- Houses the valve that sends a washer pump's water back to its inlet when the gun shuts.
- Datum: the piston's axis is z, toward the user; x = 0 and y = 0 lie on it. The axes of the pump, hose, gauge and burst plug ports cross it at z = 0.
- From the pump: G3/8 male nipple at x = +28. To the hose: G1/2 male nipple at x = −36, which also guides a check valve closing on a 90 degree cone with an 8 mm throat at x = −14.5.
- Gauge, G1/4, at y = +36; burst plug, G1/4, at y = −28.
- Piston: 12 mm, its lower face at z = 14.5 when shut, on an 8 mm stem; both carry O-rings. Hose pressure must reach that face.
- Bypass cone, 13 mm wide, stopped at z = 4.5. Its seat screws in at z = −24 with G1/2.
- Spring bonnet: M30 x 1.5 at z = +34.
- 207 bar; 310 bar in proof. 200 a year.

Six openings on three crossing axes suit a hot forging better than a block, because the arms come nearly to size. It is CW617N brass, split at z = 0, with at least 3 degrees of draft on the barrel and the arms' ends, then machined from six sides.

The hose arm is the most stressed wall: 29 mm outside over a G1/2 thread. Its hoop stress is 20.7 × (14.5² + 10.5²) / (14.5² − 10.5²) = 66 MPa, and 99 in proof, under the 140 MPa yield.

Spring room, piston bore and stem bore are all cut from the front, so the piston's two diameters stay in line. Each seal bore starts with a 30 degree lead-in that spares the O-rings.

The 12 mm bore ends at z = 11.5, which leaves a 3 mm room under the piston. A 3 mm hole, slanted at 23 degrees, runs there from the hose side of the check valve. It is drilled through the open hose port, so it needs no plug.

The part in FreeCAD (millimetres):

```python
"""Unloader body."""

from math import cos, radians, sin, tan

import FreeCAD as App
import Part
from FreeCAD import Vector


class Thread:
    def __init__(self, d, pitch, drill):
        self.d, self.pitch, self.drill = d, pitch, drill


M30 = Thread(30, 1.5, 28.5)
G14, G38, G12 = Thread(13.16, 1.337, 11.8), Thread(16.66, 1.337, 15.25), Thread(20.96, 1.814, 19)  # ISO 228 pipe threads, made up with anaerobic sealant
X, Y, Z, O = Vector(1, 0, 0), Vector(0, 1, 0), Vector(0, 0, 1), Vector(0, 0, 0)
FORGE_DRAFT = 3
LEAD_IN, LEAD_ANGLE = 0.5, 30  # at the mouth of every bore that a seal goes into
LEAD_L = LEAD_IN / tan(radians(LEAD_ANGLE))
HEAD_STOCK = 2
UNLOADER_D = 42
UNLOADER_FRONT = 34
UNLOADER_REAR = -24
UNLOADER_IN = 28
UNLOADER_OUT = -36
UNLOADER_TOP = 36
UNLOADER_LOW = -28
CHAMBER_END = 4.5
PILOT_FLOOR = 11.5
BORE_END = 22
PISTON_D = 12
PISTON_STEM = 8
CHECK_TIP = -13
CHECK_SEAT = -14.5
CHECK_SEAT_D = 12.5
CHECK_BORE = 8
POINT_SLOPE = tan(radians(31))
PILOT_R = 7.8
PILOT_D = 3
PILOT_ANGLE = 23
FRONT, REAR, IN, OUT, TOP, LOW = Z * UNLOADER_FRONT, Z * UNLOADER_REAR, X * UNLOADER_IN, X * UNLOADER_OUT, Y * UNLOADER_TOP, Y * UNLOADER_LOW
# name, kind, place, way, size, depth
UNLOADER_HOLES = [
    ("spring room", "flat", FRONT, -Z, M30.drill, UNLOADER_FRONT - BORE_END), ("bonnet thread", "tap", FRONT, -Z, M30, 9.5),
    ("piston bore", "fine", FRONT, -Z, PISTON_D, UNLOADER_FRONT - PILOT_FLOOR), ("stem bore", "ream", FRONT, -Z, PISTON_STEM, UNLOADER_FRONT - 2),
    ("piston bore", "lead", FRONT, -Z, PISTON_D, UNLOADER_FRONT - BORE_END), ("stem bore", "lead", FRONT, -Z, PISTON_STEM, UNLOADER_FRONT - PILOT_FLOOR),
    ("valve chamber", "flat", REAR, Z, G12.drill, CHAMBER_END - UNLOADER_REAR), ("bypass port", "tap", REAR, Z, G12, 13.5),
    ("inlet port", "tap", IN, -X, G38, 13.5), ("inlet", "drill", IN, -X, CHECK_BORE, UNLOADER_IN - 7),
    ("outlet port", "tap", OUT, X, G12, 13.5), ("check valve throat", "ream", OUT, X, CHECK_BORE, -UNLOADER_OUT - 7),
    ("gauge port", "tap", TOP, -Y, G14, 13), ("gauge passage", "drill", TOP, -Y, 5, UNLOADER_TOP - 7),
    ("burst plug port", "tap", LOW, Y, G14, 10), ("burst plug passage", "drill", LOW, Y, 5, -UNLOADER_LOW - 7)]
PILOT_AT = Vector(CHECK_TIP - PILOT_R * POINT_SLOPE, 0, PILOT_R)
PILOT_WAY, PILOT_DEPTH = Vector(cos(radians(PILOT_ANGLE)), 0, sin(radians(PILOT_ANGLE))), 13.5


def cylinder(d, at, way, length):
    return Part.makeCylinder(d / 2, length, at, way)


def cone(d, tip_d, at, way, length):
    """A cone that narrows along a way."""
    return Part.makeCone(d / 2, tip_d / 2, length, at, way)


def drafted_boss(d, at, way, length, draft):
    return cone(d, d - 2 * length * tan(radians(draft)), at, way, length)


def core_depth(thread, depth):
    return round(depth + 1.5 * thread.pitch + 0.3, 1)


def machined(body, table):
    """Cuts the holes of a table."""
    for _, kind, at, way, size, depth in table:
        if kind == "lead":
            body = body.cut(cone(size + 2 * LEAD_IN, size, at + way * depth, way, LEAD_L))
        elif kind == "tap":
            body = body.cut(cylinder(size.d, at, way, depth))
            body = body.cut(cylinder(size.drill, at, way, core_depth(size, depth)))
        else:
            body = body.cut(cylinder(size, at, way, depth))
    return body


def unloader_forging():
    body = drafted_boss(UNLOADER_D, O, Z, UNLOADER_FRONT + HEAD_STOCK, FORGE_DRAFT)
    body = body.fuse(drafted_boss(UNLOADER_D, O, -Z, HEAD_STOCK - UNLOADER_REAR, 12))
    for d, end, way in ((25, IN, X), (29, OUT, -X), (21, TOP, Y), (21, LOW, -Y)):
        body = body.fuse(cylinder(d, way * 5, way, end.Length))
    return body


CHECK_CHAMBER = CHECK_TIP - G12.drill / 2 * POINT_SLOPE - UNLOADER_OUT

faced = Part.makeBox(
    UNLOADER_IN - UNLOADER_OUT, UNLOADER_TOP - UNLOADER_LOW, UNLOADER_FRONT - UNLOADER_REAR,
    Vector(UNLOADER_OUT, UNLOADER_LOW, UNLOADER_REAR),
)
body = machined(unloader_forging().common(faced), UNLOADER_HOLES)
seat_l = (CHECK_SEAT_D + 1 - CHECK_BORE) / 2
body = body.cut(cylinder(G12.drill, OUT, X, CHECK_CHAMBER))
body = body.cut(cone(G12.drill, 0, OUT + X * CHECK_CHAMBER, X, G12.drill / 2 * POINT_SLOPE))
body = body.cut(cone(CHECK_SEAT_D + 1, CHECK_BORE, X * (CHECK_SEAT - seat_l), X, seat_l))
body = body.cut(cylinder(PILOT_D, PILOT_AT - PILOT_WAY, PILOT_WAY, PILOT_DEPTH + 1))  # brings the trapped hose pressure under the piston

result = body.removeSplitter()
Part.show(result)
```
